A drone's folding arm is locked open by a hand lever. This part ties the lever to a fixed pin on the frame, and it swings aside with the lever when the arm folds.

Datum: the fixed pin, 10 mm in diameter; x toward the lever's pin, "outward" away from the arm.
- Clear height along the fixed pin: 74.5 mm, with 15 mm spacer sleeves available.
- Lever pin: 5 mm, at x = 92; the lever is 24 mm high there.
- The arm's catch, 18 mm high, stands at x = 69 to 74 and reaches 11.5 mm outward of the line between the pins. The part must pass over it.
- A ridge on the arm, 3.7 mm wide, has a flat 6.7 mm outward at x = 52 to 60, then climbs to the top of the catch; the shut part may lie on the flat.
- The lever's toe, 23 mm high, hooks behind the catch at x = 74 to 80, its back 6.5 mm outward. The part must stop it from turning further outward.
- The arm's stop bears on the fixed pin from inside the part: up to 14 mm high and 6.2 mm outward, from the pin to x = 28.
- Tension: 440 N standing, 850 N at worst.
- Outdoors, crop chemicals. 120,000 a year.

The catch stands in the way of a flat strap, so the part becomes a channel that bridges it. Its domed back runs 15 to 16 mm outward, and with a 3 mm wall it clears the catch by about 0.6 mm, and by 0.5 mm when it lies on the ridge.

PA6-GF30, moulded, gives the dome, both forks and the inner ribs in one shot. The pin holes are drilled and reamed in line afterwards, since they lie across the tool's opening and must agree on both sides.

The link is 44 mm high at the frame pin, so a 15 mm spacer on each side centres it. Toward the lever it narrows to 31 mm. The small pin presses hardest: 850/(2 x 3 x 5) = 28 MPa, and 15 MPa standing, which nylon should hold but which I would check for creep.

A cross rib at x = 56 rests on the ridge, and two ledges near x = 79 stop the lever's toe.

CAD program (build123d, mm):

```python
"""Latch link. The fixed pin lies along z, with the origin at the middle of the link's height; outward is -y."""

import functools
import math
from build123d import *

DRAFT, SLIGHT = 1.0, 0.6  # degrees: on the walls; on the ribs and windows
PIN_D = 10
LINK_L = 92
HANDLE_PIN_D = 5
LINK_H = (44, 31)
HANDLE_H = (24, 17)
LINK_WALL = 3
TOE = 18
TOE_PAST = 6.5


def sin(angle):
    return math.sin(math.radians(angle))


def tan(angle):
    return math.tan(math.radians(angle))


X, Y, Z = Vector(1, 0, 0), Vector(0, 1, 0), Vector(0, 0, 1)
HERE = Location()
ADD, CUT, APART = Mode.ADD, Mode.SUBTRACT, Mode.PRIVATE


def spot(frame, *point):
    return (frame * Pos(*point)).position


def way(frame, direction):
    return spot(frame, Vector(direction)) - frame.position


def seat(point, out):
    """The frame that stands at point, its z along out."""
    return Plane(point, z_dir=out).location


def rect(u0, u1, v0, v1, radius=0):
    return [(u0, v0, radius), (u1, v0, radius), (u1, v1, radius), (u0, v1, radius)]


def doubled(half, about="u"):
    """A symmetric outline from its half."""
    return half + [(-u, v, *r) if about == "u" else (u, -v, *r) for u, v, *r in half[::-1]]


def corner(before, point, after, radius):
    """Start, middle, end and centre of the arc that rounds a corner."""
    a, b = (before - point).normalized(), (after - point).normalized()
    half, inward = a.get_angle(b) / 2, (a + b).normalized()
    centre = point + inward * (radius / sin(half))
    return point + a * (radius / tan(half)), centre - inward * radius, point + b * (radius / tan(half)), centre


def sketch(outline, axis="Z", level=0, inset=0):
    """The face inside an outline of (u, v) or (u, v, corner radius), square to an axis."""
    place = {"X": lambda p: Vector(level, p.X, p.Y), "Y": lambda p: Vector(p.X, level, p.Y), "Z": lambda p: Vector(p.X, p.Y, level)}[axis]
    points, count = [Vector(*p[:2]) for p in outline], len(outline)
    sense = math.copysign(1, sum(points[k - 1].cross(points[k]).Z for k in range(count)))
    normals = [Z.cross(points[k] - points[k - 1]).normalized() * sense for k in range(count)]
    turns = list(zip(normals, normals[1:] + normals[:1]))
    points = [p + (a + b) * (inset / (1 + a.dot(b))) for p, (a, b) in zip(points, turns)]
    stops = []
    for k, (given, (a, b)) in enumerate(zip(outline, turns)):
        radius = given[2] - inset * sense * math.copysign(1, a.cross(b).Z) if given[2:] and given[2] else 0
        stops.append([place(p) for p in (corner(points[k - 1], points[k], points[(k + 1) % count], max(radius, 0.3))[:3] if radius else [points[k]])])
    edges = []
    for before, here in zip(stops[-1:] + stops, stops):
        edges += [Edge.make_line(before[-1], here[0])] if (before[-1] - here[0]).length > 1e-5 else []
        edges += [Edge.make_three_point_arc(*here)] if here[1:] else []
    return Face(Wire(edges))


def prism(outline, axis, start, end, draft=0, mode=ADD, at=HERE, inset=0):
    """An extrusion that narrows by draft from start to end."""
    if not draft:
        return extrude(at * sketch(outline, axis, start, inset), end - start, way(at, {"X": X, "Y": Y, "Z": Z}[axis]), mode=mode)
    return loft([at * sketch(outline, axis, level, inset + abs(level - start) * tan(draft)) for level in (start, end)], ruled=True, mode=mode)


def turned(profile, at=HERE, mode=ADD):
    """A profile of (r, z) revolved about z."""
    return revolve(at * sketch(profile, "Y"), Axis(at.position, way(at, Z)), mode=mode)


def peg(start, along, d, length, draft=0, mode=ADD):
    return turned([(0, 0), (d / 2, 0), (d / 2 - length * tan(draft), length), (0, length)], seat(start, along), mode)


def hole(start, along, d, depth, draft=0):
    return peg(start, along, d, depth, draft, CUT)


def lever_skin(shape, back, radius, inset=0):
    """shape: seen from outside. back: its crest, seen along the pin."""
    with BuildPart() as skin:
        prism(shape, "Y", 10 + inset, -20, DRAFT, inset=inset)
        prism([*back, (back[-1][0], 30), (back[0][0], 30)], "Z", -40, 40, mode=Mode.INTERSECT, inset=inset)
        fillet(skin.edges(Select.NEW), radius - inset)
    return skin.part


def past_lip(lip):
    """All that lies between the link's lip and the arm."""
    return prism([(-70, lip[0][1]), *lip, (160, lip[-1][1]), (160, 60), (-70, 60)], "Z", -70, 70, mode=APART)


LINK_SHAPE = doubled([(-11, LINK_H[0] / 2, 5), (24, LINK_H[0] / 2, 60), (LINK_L - 14, LINK_H[1] / 2, 60), (LINK_L + 9, LINK_H[1] / 2, 5)], "v")
LINK_BACK, LINK_LIP = [(-20, -6), (20, -16, 50), (LINK_L - 10, -15, 16), (LINK_L + 16, -3)], [(12, 8.5, 20), (36, 1, 30), (LINK_L - 24, 1, 20), (LINK_L - 7, 7, 10)]
link_skin = functools.partial(lever_skin, LINK_SHAPE, LINK_BACK, 4.5)


def link_windows():
    """Both ends are forked: round the fixed pin, and for the lever."""
    forks = [(-16, -1, LINK_H[0] / 2 - 6), (LINK_L - TOE + 6, LINK_L + 14, HANDLE_H[0] / 2 + 0.2)]
    return [prism(rect(start, end, -half, half, 1), "Y", -18, 9, -SLIGHT, APART) for start, end, half in forks]


def link_moulding():
    """A domed channel that covers the arm's catch. A cross rib lies on the arm's ridge, and two ledges stop the lever's toe."""
    toe, level = LINK_L - TOE, -TOE_PAST - 0.3
    with BuildPart() as link:
        add(link_skin() - link_skin(LINK_WALL))
        for rib in [rect(toe - 19, toe - 17.3, -30, 30)] + [rect(toe + 3, toe + 6.5, s * 9.6, s * 30) for s in (1, -1)]:
            add(prism(rib, "Y", level, -20, -SLIGHT, APART) & link_skin(LINK_WALL / 2))
        add([*link_windows(), past_lip(LINK_LIP)], mode=CUT)
    return link.part


with BuildPart() as link:
    add(link_moulding())
    hole((0, 0, -40), Z, PIN_D, 80)
    hole((LINK_L, 0, -40), Z, HANDLE_PIN_D, 80)

result = link.part
```
